Two joints of a robot arm each have a standard-size servo that must be held at a distance from the plate carrying its gear. All positions are from the servo's output axis. The case, 40.4 x 20 mm, is centred 10.1 mm behind it; the ears have four holes on 49.5 x 10 mm about the same centre. Four spacers with M3 threads stand 3 and 34 mm behind the axis, 20 mm to each side. The pinion's outer bearing fixes the axis, so the servo must be free to settle by about 0.4 mm before it is tightened. Stall torque is 3.9 N m. There is room for 27 mm to each side and 40 mm to the rear, where cables cross behind one of the servos; a cable bundle passes 24 mm ahead. Both places are covered, but a few drops can reach one of them, and 40 are wanted yearly.

This is a flat job: a window, eight holes and an outline. I cut it by laser from 3 mm 6061 sheet, and drill and tap the ears' four holes M3. Six turns of thread are enough there, and no nuts have to be held behind the servo.

The window is 40.9 x 20.5 mm, a quarter of a millimetre larger than the case on each side. The spacers' holes are 4 mm for M3 screws. That gives 0.5 mm of float in every direction, so the bearing places the pinion and the screws only clamp what it found.

The plate is 58 mm long and 50 mm wide. It ends 19 mm ahead of the axis, 5 mm short of the cables, and leaves 2.85 mm of metal beyond the front threads. The front corners are cut off at an angle. At stall the torque alone puts about 3,900 / (4 x 25.3) = 39 N sideways on each spacer, which a tightened M3 holds by friction.

The part in build123d (millimetres):

```python
"""Servo plate. The servo's axis is its origin."""

from build123d import *

THICK = 3
SERVO_L = 40.4
SERVO_W = 20
SERVO_AXIS = 10.1
SERVO_HOLES = (49.5, 10)
SERVO_MID = SERVO_AXIS - SERVO_L / 2
SERVO_POSTS, FLOAT_HOLE = [(x, y) for x in (-3, -34) for y in (-20, 20)], 4  # spacers round a servo, from its axis; its plate settles where the pinion's journal puts it


def grid(length, width, at=(0, 0)):
    return [(at[0] + x * length / 2, at[1] + y * width / 2) for x in (-1, 1) for y in (-1, 1)]


def moved(points, place):
    return [tuple((place * Pos(*p)).position)[:2] for p in points]


def outline(*corners):
    """A face with the corners (x, y), or (x, y, radius) where they are round."""
    face = Face(Wire.make_polygon([c[:2] for c in corners]))
    for x, y, *radius in corners:
        if radius:
            face = face.fillet_2d(radius[0], [face.vertices().sort_by_distance((x, y, 0))[0]])
    return face if face.normal_at().Z > 0 else -face


def circles(points, d):
    """Holes in the sketch at hand."""
    with Locations(*points):
        Circle(d / 2, mode=Mode.SUBTRACT)


def servo_holes(place=Pos()):
    return moved(grid(*SERVO_HOLES, (SERVO_MID, 0)), place)


def servo_window(place=Pos()):
    with Locations(place * Pos(SERVO_MID, 0)):
        RectangleRounded(SERVO_L + 0.5, SERVO_W + 0.5, 0.5, mode=Mode.SUBTRACT)


with BuildPart() as plate:
    with BuildSketch():
        add(outline((-39, -25, 4), (4, -25, 4), (19, -11, 4), (19, 11, 4), (4, 25, 4), (-39, 25, 4)))
        servo_window()
        circles(servo_holes(), 3)
        circles(SERVO_POSTS, FLOAT_HOLE)
    extrude(amount=THICK)

result = plate.part
```
